Please design the deck that holds the battery and boards inside a dry tube of 108 mm bore. Two a year.

Datum: the middle of its rear edge, x forward, y left; its top lies on the tube's axis. It lies between two end discs whose faces are 218 mm apart, on ledges that reach 10 mm in from each, screwed at x = 5 and 213, y = ±46.

Below hangs a 0.62 kg battery, 175 x 73 x 23 mm, centred at x = 108, on two 15 mm straps at x = 56 and 171.

Boards above, by hole centres:
- power board: x = 25 and 103, y = ±32 (3.2 mm holes)
- computer: x = 147 and 205, y = -36.5 and 12.5
- converter: (111.5, 26) and (147.5, 40)
- charger: x = 156 and 191, y = 23 and 42
- inertial unit: (198.5, 27.5) and (212.5, 27.5)

The last four have 2.7 mm holes. Leads come up at the rear edge, up to 37 mm either side and 14 mm in.

Sixteen board fixings above and a battery below make this a printed part. Sintered PA12 gives the bosses and the fence in one piece and needs no inserts.

The plate is 3 mm thick and 102 mm wide, which leaves nearly 3 mm to the bore at each edge. Three millimetres is too little for a self-tapping screw, so each board stands on 7 mm bosses. Their pilot holes run 8.6 mm deep and stop 1.4 mm short of the underside, clear of the battery. Bosses are 7 mm across for the power board and 5.5 mm for the others.

Straps alone would let the battery creep along the tube. A fence, 2 mm thick and 10 mm deep, stops it with 0.3 mm at each end. It is wider than the battery, so the straps pass inside it through 2.5 mm slots.

A notch 76 mm wide and 15.5 mm deep in the rear edge lets the leads up.

Sintered PA12 may come out 0.3% long, or 0.65 mm, and a deck that filled the 218 mm between the discs would then not go in. So each end stops 0.5 mm short of its disc, which makes the deck 217 mm long and leaves the longest one 0.35 mm of play. The brief's x is counted from the rear disc's face, and all holes stay where the brief puts them. The end screws' holes, 208 mm apart, may likewise come out 0.62 mm too far apart, and holes of 3.4 mm would take up only 0.5 mm on 2.9 mm screws. All four are 4 mm, which takes up 1.1 mm and still lies under the 5.5 mm heads.

CAD program (FreeCAD, mm):

```python
"""Deck. x = 0 lies 251 mm ahead of the brief's datum, so the rear disc's face is at x = -251 and the rear edge at -250.5; y and z are the brief's, with the top at z = 0."""

import FreeCAD as App
import Part
from FreeCAD import Vector

PILOT = {2.2: 1.9, 2.9: 2.5}
TUBE_L = 268
TUBE_FRONT = -7
TUBE_REAR = TUBE_FRONT - TUBE_L
PLUG_L = 20
DISC_T = 4
DECK_REAR = TUBE_REAR + PLUG_L + DISC_T
DECK_FRONT = TUBE_FRONT - PLUG_L - 2 - DISC_T
DECK_W, DECK_T, DECK_NOTCH, DECK_SCREW_Y, BOSS_H = 102, 3, (16, 76), 46, 7
DECK_LEDGE = (10, 9, 10)
DECK_SCREWS = [(x, side * DECK_SCREW_Y) for x in (DECK_REAR + DECK_LEDGE[0] / 2, DECK_FRONT - DECK_LEDGE[0] / 2) for side in (-1, 1)]
DECK_L = DECK_FRONT - DECK_REAR                                      # from disc to disc
DECK_PLAY, DECK_HOLE = 0.5, 4                                        # play at each end, and wide screw holes: sintered PA12 may come out 0.3% long
BATTERY, BATTERY_X = (175, 73, 23), -143
FENCE_T, FENCE_H, FENCE_PLAY = 2, 10, 0.3                            # round the battery, under the deck
STRAP_X = (-195, -80)
STRAP_W = 15
STRAP_SLOT = 2.5
BOARD, BOARD_X, BOARD_INSET = (86, 72, 1.6), -187, 4
BOARD_HOLES = [(i * (BOARD[0] / 2 - BOARD_INSET), j * (BOARD[1] / 2 - BOARD_INSET)) for i in (-1, 1) for j in (-1, 1)]
COMPUTER_AT = (-85, -12)
COMPUTER_HOLES = [(x, y) for x in (39, -19) for y in (-24.5, 24.5)]  # Raspberry Pi pattern, 58 x 49
CONVERTER_AT = (-121.5, 33)
CONVERTER_HOLES = [(-18, -7), (18, 7)]
CHARGER, CHARGER_AT, CHARGER_INSET = (42, 31, 1.6), (-77.5, 32.5), (3.5, 6)
CHARGER_HOLES = [(i * (CHARGER[0] / 2 - CHARGER_INSET[0]), j * (CHARGER[1] / 2 - CHARGER_INSET[1])) for i in (-1, 1) for j in (-1, 1)]
INERTIAL_AT = (-45.5, 33)
INERTIAL_HOLES = [(-7, -5.5), (7, -5.5)]


def block(length, width, height, x, y, top, radius=0):
    """A box centred on x and y, hanging from its top, with its upright edges rounded."""
    box = Part.makeBox(length, width, height, Vector(x - length / 2, y - width / 2, top - height))
    if radius:
        box = box.makeFillet(radius, [e for e in box.Edges if e.BoundBox.ZLength > height / 2])
    return box


def both(half):
    return (-half, half)


def on_deck(at, holes):
    return [(at[0] + x, at[1] + y) for x, y in holes]


BOARD_SCREWS = on_deck((BOARD_X, 0), BOARD_HOLES)
MODULE_SCREWS = [*on_deck(COMPUTER_AT, COMPUTER_HOLES), *on_deck(CONVERTER_AT, CONVERTER_HOLES), *on_deck(CHARGER_AT, CHARGER_HOLES), *on_deck(INERTIAL_AT, INERTIAL_HOLES)]

deck = block(DECK_L - 2 * DECK_PLAY, DECK_W, DECK_T, (DECK_REAR + DECK_FRONT) / 2, 0, 0, 3)
cuts = [block(2 * DECK_NOTCH[0], DECK_NOTCH[1], DECK_T, DECK_REAR, 0, 0, 4)]
for x in STRAP_X:
    for y in both((BATTERY[1] + STRAP_SLOT) / 2):
        cuts.append(block(STRAP_W + 1.5, STRAP_SLOT, DECK_T, x, y, 0))
for x, y in DECK_SCREWS:
    cuts.append(Part.makeCylinder(DECK_HOLE / 2, DECK_T, Vector(x, y, -DECK_T)))
deck = deck.cut(cuts)

# The fence stops the battery fore and aft; the straps pass inside it.
length, width = BATTERY[0] + 2 * FENCE_PLAY, BATTERY[1] + 2 * (STRAP_SLOT + FENCE_PLAY)
fence = block(length + 2 * FENCE_T, width + 2 * FENCE_T, FENCE_H, BATTERY_X, 0, -DECK_T, FENCE_T)
fence = fence.cut(block(length, width, FENCE_H, BATTERY_X, 0, -DECK_T))

bosses, pilots = [], []
for spots, d, boss in ((BOARD_SCREWS, 2.9, 7), (MODULE_SCREWS, 2.2, 5.5)):
    for x, y in spots:
        bosses.append(Part.makeCylinder(boss / 2, BOSS_H, Vector(x, y, 0)))
        pilots.append(Part.makeCylinder(PILOT[d] / 2, BOSS_H + 1.6, Vector(x, y, -1.6)))

result = deck.multiFuse([fence, *bosses]).cut(pilots).removeSplitter()
Part.show(result)
```
